The two posts of a robot's lift frame need joining at the top, 40 times a year. The posts are a special hollow aluminium section, 36 x 50 with 4 mm side walls, and 106 m of it is bought each year. Their centres stand 265.5 either side of the middle, each capped by a plate with four M6 screws from above in a 24 x 38 pattern (24 across the robot). A bundle of leads rises through each post's centre; one 3 mm lead on the right and two on the left must pass on upward, in rubber grommets made for 16 holes. From below, M4 screws hold the roof at 35, 125 and 195 each side; on top, a light board stands on two M3 posts at 130 and 210 each side. A hard sideways push on the frame bends the joint by about 39 N m. There is 580 of room between the covers.

Cutting this beam from the posts' own section saves a second die and adds only 23 m a year to the order. It is sawn to 575 and drilled.

The section lies flat, 36 high and 50 wide, so its 50 width matches the posts below and takes the 38 screw spacing. At the drilled ends about 5,200 mm³ of section modulus remains, so 39 N m gives 7.5 MPa.

The M6 screws pass through the full height in 6.6 holes and clamp beam, plate and post together. A 16 hole through both walls above each post lets the leads out on top. The roof's screws and the boards' posts thread straight into the 4 mm walls, all on the centre line.

The section's four screw channels and the small shoulder along one face have no job here. They come with the shared die.

The model, in build123d:

```python
"""Crossbeam, cut from the posts' extrusion. It lies along z, with z = 0 at the robot's middle; its +x face lies on top."""

from build123d import *

THIN = 1.52
CLEAR = {3: 3.4, 4: 4.5, 5: 5.5, 6: 6.6, 8: 9}  # ISO 273 medium
SIDES = (1, -1)
X, Y, Z = Vector(1, 0, 0), Vector(0, 1, 0), Vector(0, 0, 1)
AXLE_Y = -23
ROD_SPAN = 61
LINER_X = 246
RIM_X = LINER_X + THIN
SOFFIT_BOSS_XS, BAND_BOSS_X = (125, 195), 35
CORE_W = 36
CORE_L = 50
CORE_WALL = 4
CORE_FACE = 7
PORTS = (24, 38)
PORT_D = 5
RAIL_W, SHOULDER = 15, (3, 2.5)  # on the posts, the lift's guide rail is pushed against this shoulder; the beam has no use for it
CORE_X, CORE_Y = RIM_X + CORE_W / 2, AXLE_Y - ROD_SPAN
CORE_OUT = RIM_X + CORE_W
ROOF_LIGHT_X, BEAM_END = 170, CORE_OUT + 4
LIGHT_HOLES = 80
CORE_WAY = 16


def grid(du, dv):
    """The four corners of a hole pattern."""
    return [(a * du / 2, b * dv / 2) for a in SIDES for b in SIDES]


def outline(*corners):
    """A closed outline through (u, v) or (u, v, corner radius)."""
    points = [c[:2] for c in corners]
    turn = sum(a[0] * b[1] - a[1] * b[0] for a, b in zip(points, points[1:] + points[:1]))
    with BuildSketch() as shape:
        Polygon(*(points if turn > 0 else points[::-1]), align=None)
        for u, v, radius in (c for c in corners if len(c) > 2):
            fillet(shape.vertices().sort_by_distance((u, v, 0))[0], radius)
    return shape.sketch


def symmetric(*corners):
    """An outline from the corners of its right half."""
    return outline(*corners, *[(-c[0], *c[1:]) for c in corners[::-1]])


def prism(sketch, axis, start, end):
    """The sketch drawn out along X (sketch in y, z), Y (x, z) or Z (x, y)."""
    plane = Plane.YZ.offset(start) if axis == X else Plane.XZ.offset(-start) if axis == Y else Plane.XY.offset(start)
    with BuildPart() as solid:
        extrude(plane * sketch, amount=end - start, dir=axis)
    return solid.part


def boss(d, length, axis, *points, mode=Mode.ADD):
    """Adds a cylinder from each point along axis to the part being built."""
    add([Solid.make_cylinder(d / 2, length, Plane(origin=p, z_dir=axis)) for p in points], mode=mode)


def drill(d, depth, axis, *points):
    boss(d, depth, axis, *points, mode=Mode.SUBTRACT)


def cut(*tools):
    add(list(tools), mode=Mode.SUBTRACT)


CORE_PORTS = [(s * CORE_X + u, CORE_Y + v) for s in SIDES for u, v in grid(*PORTS)]


def level(points, z):
    return [(x, y, z) for x, y in points]


def profile_void():
    """The hollow of the posts' extrusion, between its four screw ports and its two thick faces."""
    x, y, notch_x, notch_y = CORE_W / 2 - CORE_WALL, CORE_L / 2, PORTS[0] / 2 - 6, PORTS[1] / 2 - 6
    return symmetric((notch_x, CORE_FACE - y, 1), (notch_x, -notch_y, 3), (x, -notch_y, 1), (x, notch_y, 1), (notch_x, notch_y, 3), (notch_x, y - CORE_FACE, 1))


def profile_outline():
    x, y, edge = CORE_W / 2, CORE_L / 2, RAIL_W / 2
    return outline((x, -y, 1), (x, y, 1), (edge + SHOULDER[0], y), (edge + SHOULDER[0], y + SHOULDER[1]), (edge, y + SHOULDER[1]), (edge, y), (-x, y, 1), (-x, -y, 1))


def profile(length):
    with BuildPart() as bar:
        add(prism(profile_outline(), Z, 0, length))
        cut(prism(profile_void(), Z, 0, length))
        drill(PORT_D, length, Z, *level(grid(*PORTS), 0))
    return bar.part


x = CORE_W / 2
with BuildPart() as beam:
    add(Pos(0, 0, -BEAM_END) * profile(2 * BEAM_END))
    drill(CLEAR[6], CORE_W, X, *[(-x, v - CORE_Y, u) for u, v in CORE_PORTS])
    for s in SIDES:
        drill(CORE_WAY, CORE_W, X, (-x, 0, s * CORE_X))
        drill(4, CORE_WALL, X, *[(-x, 0, s * u) for u in (BAND_BOSS_X, *SOFFIT_BOSS_XS)])
        drill(3, CORE_WALL, -X, *[(x, 0, s * ROOF_LIGHT_X + k * LIGHT_HOLES / 2) for k in SIDES])

result = beam.part
```
